Cover for the left foot of a walking robot. The sole plate below carries the weight; this piece keeps fingers and floor away from the ankle servo and takes kicks.

Datum: the ankle's roll axis is y (back positive), x points outward, z up.

- Servo, with its plug: x −12 to 62, y −16 to 23.4, z ±12. Its lead dives in from above at x 13 to 29, as far back as y 28.
- Ankle fork: stands up from the axis, 32 mm wide in y up to z 7 and 19 mm at z 14.5. It leans up to 25° inward and 12° outward. Its upper part, 32 mm wide in x and 21 in y, must pass as the shell is lowered on.
- Sole plate: x −25 to 83, y −72 to 65, underside z −20.5. Its posts end at z 0, at x −5 and 42, y ±32; 2.2 mm tapping screws rise 7.5 mm above that.
- Shin cover: swings over the roof as the ankle pitches, up to 50° back and 55° forward. Fully back, and with the fork 25° inward, its rear edge passes x −19, y 25 at z 13.6 and comes down to z 12.6 at x −22, y 26.
- Trim: a red stripe, 1.2 mm thick, is cemented round the toe.

The other foot limits us to x −34. Build 5,000 a year.

With no weight to carry, the shell can be ABS with side walls of about 2 mm, injection moulded and drawn upward. It starts level with the sole plate's underside, surrounds its edge with 0.3 mm to spare, and narrows all the way up to z 15, just over the servo.

The ankle needs the largest opening. A slot 29 mm wide runs from x 29 right out through the inner side, down to z −11. The fork's upper part passes it as the shell comes down, and the fork has room to roll. The fork's widest part stays below the roof, so the slot needn't be 32 mm. A bay at the slot's rear corner, back to y 28, lets the lead in. Round the slot the roof is dished 1.4 mm, to z 13.6; at the ends of both ranges it only just clears the shin cover.

Four bosses hang from the roof to z 0 and meet the sole plate's posts, so no screw shows from above. The toe has a recess 0.8 mm deep with a ledge for the stripe; it runs out upward, and so needs no slide.

The hollow in the outer side and the two ledges at the heel run out upward as well. Their floors stand only about 0.1 mm outside the skin where they end, the hollow's at z 10 and each ledge's at its top. At 0.4 and 0.5 mm, the floors of the hollow and the lower ledge would lean outward on the way up, and catch the mould by 0.1 and nearly 0.2 mm. As it is, the hollow's floor leans inward by 0.1 mm from z 7.5 to 10, and the lower ledge's by 0.08 mm in its 4.5 mm of height, which is 1°.

The model, in FreeCAD:

```python
"""Left foot shell."""

import math

import FreeCAD as App
import Part
from FreeCAD import Vector

SOLE = 22  # ankle roll axis above the floor
DRAFT = 1  # degrees
BORE_DRAFT = 0.6
FIT = 0.1  # between pieces that locate each other
SEAM = 0.15  # round trim that lies in a recess
PILOT = 1.75
BOSS = 4.6
SERVO_T = 24
PAD_T = 1.5
FOOT_BOTTOM, FOOT_TOP = PAD_T - SOLE, 15
FOOT_ROWS = [(FOOT_BOTTOM, -28, 86, -75, 68, 15, 50, 28, 24), (-15, -27, 84, -73, 66, 15, 49, 27, 23), (-7, -24.5, 76.5, -68, 59, 14, 44, 24, 20),
             (5, -22, 71.5, -63, 52, 13, 41, 21, 17), (10, -21, 70, -57, 49, 13, 38, 20, 16), (14, -19, 66.5, -44, 46, 12, 33, 18, 14), (FOOT_TOP, -15, 61, -32, 42, 11, 26, 15, 11)]
STRIPE_LEVELS = (-6, 0, 5)
STRIPE_SUNK = 0.8
STRIPE_EDGE = [(-90, -8), (-53, -8), (-42, -4.5, 10), (-26, 11), (-90, 11)]  # y, z
FLANK_EDGE = [(-24, 13), (-23, -9.5, 8), (0, -10, 60), (44, 1, 20), (62, 1.5), (62, 13)]  # the hollow in the outer side, upright in front
HEEL_STEPS, HEEL_STEP_Y, HEEL_STEP_H, HEEL_STEP_SUNK = (1.5, 7.5), 36, 4.5, 0.7  # two ledges round the inner corner of the heel, which run out upward
ANKLE_SLOT = [(-40, -14.5), (29, -14.5, 1.5), (29, 28, 1.5), (13, 28, 1.5), (13, 14.5, 1), (-40, 14.5)]
ANKLE_SLOT_FLOOR = -11
ANKLE_DISH, ANKLE_DISH_DEPTH = [(-40, -23.5), (41, -23.5, 3), (41, 31, 3), (-40, 31)], 1.4
FOOT_SCREWS = [(x, y) for x in (-5, 42) for y in (-32, 32)]


def spot(axis, a, b, level):
    return Vector(*{"X": (level, a, b), "Y": (a, level, b), "Z": (a, b, level)}[axis])


def unit(v):
    return Vector(v).normalize()


def corners(points):
    """Each corner of a closed outline with the way back, the way on and its radius."""
    flat = [Vector(p[0], p[1], 0) for p in points]
    return [(here, flat[k - 1] - here, flat[(k + 1) % len(flat)] - here, points[k][2] if len(points[k]) > 2 else 0) for k, here in enumerate(flat)]


def outline(points, axis="Z", level=0):
    """A closed wire through (a, b) or (a, b, corner radius), square to the axis."""
    every = corners(points)
    wanted = [r / math.tan(back.getAngle(on) / 2) for _, back, on, r in every]
    room = [min(1, (on.Length - 0.2) / max(wanted[k] + wanted[(k + 1) % len(every)], 0.01)) for k, (_, _, on, _) in enumerate(every)]
    runs = []
    for k, (here, back, on, r) in enumerate(every):
        share, half = min(room[k - 1], room[k]), back.getAngle(on) / 2
        back, on = unit(back), unit(on)
        run = [here + back * (wanted[k] * share), here + unit(back + on) * (r * share * (1 / math.sin(half) - 1)), here + on * (wanted[k] * share)] if r else [here]
        runs.append([spot(axis, p.x, p.y, level) for p in run])
    edges = []
    for run, following in zip(runs, runs[1:] + runs[:1]):
        if len(run) > 1:
            edges.append(Part.Arc(*run).toShape())
        edges.append(Part.LineSegment(run[-1], following[0]).toShape())
    return Part.Wire(edges)


def inset(points, by):
    """The outline moved inward; outward if by is negative."""
    every = corners(points)
    hand = math.copysign(1, sum(here.cross(on).z for here, _, on, _ in every))
    moved = []
    for here, back, on, r in every:
        first, second = unit(Vector(back.y, -back.x, 0)) * hand, unit(Vector(-on.y, on.x, 0)) * hand
        there = here + (first + second) * (by / (1 + first.dot(second)))
        moved.append((there.x, there.y, r and max(r - by * math.copysign(1, on.cross(back).z * hand), 0.25)))
    return moved


def slope(length, draft=DRAFT):
    return abs(length) * math.tan(math.radians(draft))


def stacked(axis, *layers):
    """A solid ruled through (outline, level) layers."""
    return Part.makeLoft([outline(points, axis, level) for points, level in layers], True, True)


def drafted(points, axis, start, end, draft=DRAFT):
    """An outline extruded from start to end, narrowing by the draft."""
    return stacked(axis, (points, start), (inset(points, slope(end - start, draft)), end))


def peg(axis, at, d, start, end, draft=BORE_DRAFT):
    """A round post or hole, d across at start, narrowing by the draft toward end."""
    origin = spot(axis, *at, start)
    return Part.makeCone(d / 2, d / 2 - slope(end - start, draft), abs(end - start), origin, spot(axis, *at, end) - origin)


def pegs(axis, places, d, start, end, draft=BORE_DRAFT):
    return [peg(axis, at, d, start, end, draft) for at in places]


def oblong(width, height, radius=0, at=(0, 0)):
    return [(at[0] + a * width / 2, at[1] + b * height / 2, radius) for a, b in ((-1, -1), (1, -1), (1, 1), (-1, 1))]


def row_at(rows, z):
    """The sizes at height z, on curves that pass through the rows and never overshoot them."""
    steps = [b[0] - a[0] for a, b in zip(rows, rows[1:])]
    rates = [[(v - u) / h for u, v in zip(a, b)] for a, b, h in zip(rows, rows[1:], steps)]
    slopes = [rates[0], *([2 * p * q / (p + q) if p * q > 0 else 0 for p, q in zip(a, b)] for a, b in zip(rates, rates[1:])), rates[-1]]
    k = min(max(sum(z >= r[0] for r in rows) - 1, 0), len(steps) - 1)
    t, h = (z - rows[k][0]) / steps[k], steps[k]
    return [(1 + 2 * t) * (1 - t) ** 2 * a + t * (1 - t) ** 2 * h * p + t * t * (3 - 2 * t) * b + t * t * (t - 1) * h * q for a, b, p, q in zip(rows[k], rows[k + 1], slopes[k], slopes[k + 1])]


def foot_section(row, by=0):
    _, inner, outer, toe, heel, *radii = row
    plan = [(inner, toe + 2, radii[0]), (inner + 0.36 * (outer - inner), toe - 1, 150), (outer, toe + 4, radii[1]), (outer, heel, radii[2]), (inner, heel, radii[3])]
    return inset(plan, by)


FOOT_LEVELS = [FOOT_BOTTOM, -17.5, -14.5, -11.5, -8.5, *STRIPE_LEVELS, 7.5, 10, 12.5, 14, 14.7, FOOT_TOP]


def stripe_seat():
    """The recess in the toe, on whose ledge the stripe stands; it runs out upward, for the mould."""
    low, top, end = STRIPE_LEVELS[0], STRIPE_LEVELS[-1], STRIPE_EDGE[-1][1]
    floor = [(foot_section(row_at(FOOT_ROWS, z), STRIPE_SUNK), z) for z in STRIPE_LEVELS] + [(foot_section(row_at(FOOT_ROWS, top), STRIPE_SUNK + slope(end - top)), end)]
    seat = drafted(inset(STRIPE_EDGE, -SEAM), "X", -40, 100, 0)
    seat = seat.common(drafted(oblong(300, 300), "Z", low, end, 0))
    return seat.cut(stacked("Z", *floor))


def foot_skin():
    skin = stacked("Z", *[(foot_section(row_at(FOOT_ROWS, z)), z) for z in FOOT_LEVELS])
    skin = skin.cut(drafted(FLANK_EDGE, "X", 55, 100, 0).cut(stacked("Z", *[(foot_section(row_at(FOOT_ROWS, z), by), z) for z, by in ((-12, 0.7), (-8.5, 0.7), (-6, 0.7), (0, 0.7), (5, 0.7), (7.5, 0.6), (10, -0.1), (12.5, -0.4), (14, -1))])))  # its floor ends just outside the skin, and so leans inward, for the mould
    skin = skin.cut(stripe_seat())
    for z in HEEL_STEPS:
        floor = stacked("Z", *[(foot_section(row_at(FOOT_ROWS, level), by), level) for level, by in ((z, HEEL_STEP_SUNK), (z + HEEL_STEP_H, -0.1))])  # likewise
        skin = skin.cut(drafted(oblong(40, 40, 0, (-20, HEEL_STEP_Y + 20)), "Z", z, z + HEEL_STEP_H, -DRAFT).cut(floor))
    skin = skin.cut(drafted(ANKLE_DISH, "Z", FOOT_TOP - ANKLE_DISH_DEPTH, FOOT_TOP + 1, -45))
    return skin.cut(drafted(ANKLE_SLOT, "Z", ANKLE_SLOT_FLOOR, FOOT_TOP + 1, -BORE_DRAFT))


def make_left_foot_shell():
    inside = [(FOOT_BOTTOM, 2, -1), (-17.5, 2, -0.2), (-14.5, 2, -0.5), (-8.5, 2.2, -0.6), (-6, 2.5, -0.6), (5, 2.5, -0.6), (10, 1.9, -1.2), (12.5, 1.3, -1.5), (14, 0.8, -1.8), (FOOT_TOP, 0.3, -2)]  # level, inward, downward
    room = stacked("Z", *[(foot_section(row_at(FOOT_ROWS, z), by), z + drop) for z, by, drop in inside])
    room = room.cut(pegs("Z", FOOT_SCREWS, BOSS, 0, FOOT_TOP, -DRAFT))
    room = room.cut(drafted(inset(ANKLE_DISH, -0.6), "Z", SERVO_T / 2 + 2 * FIT, FOOT_TOP, -20))
    shell = foot_skin().cut(room)
    return shell.cut(pegs("Z", FOOT_SCREWS, PILOT + 0.05, 0, FOOT_TOP - 3))


result = make_left_foot_shell()
Part.show(result)
```
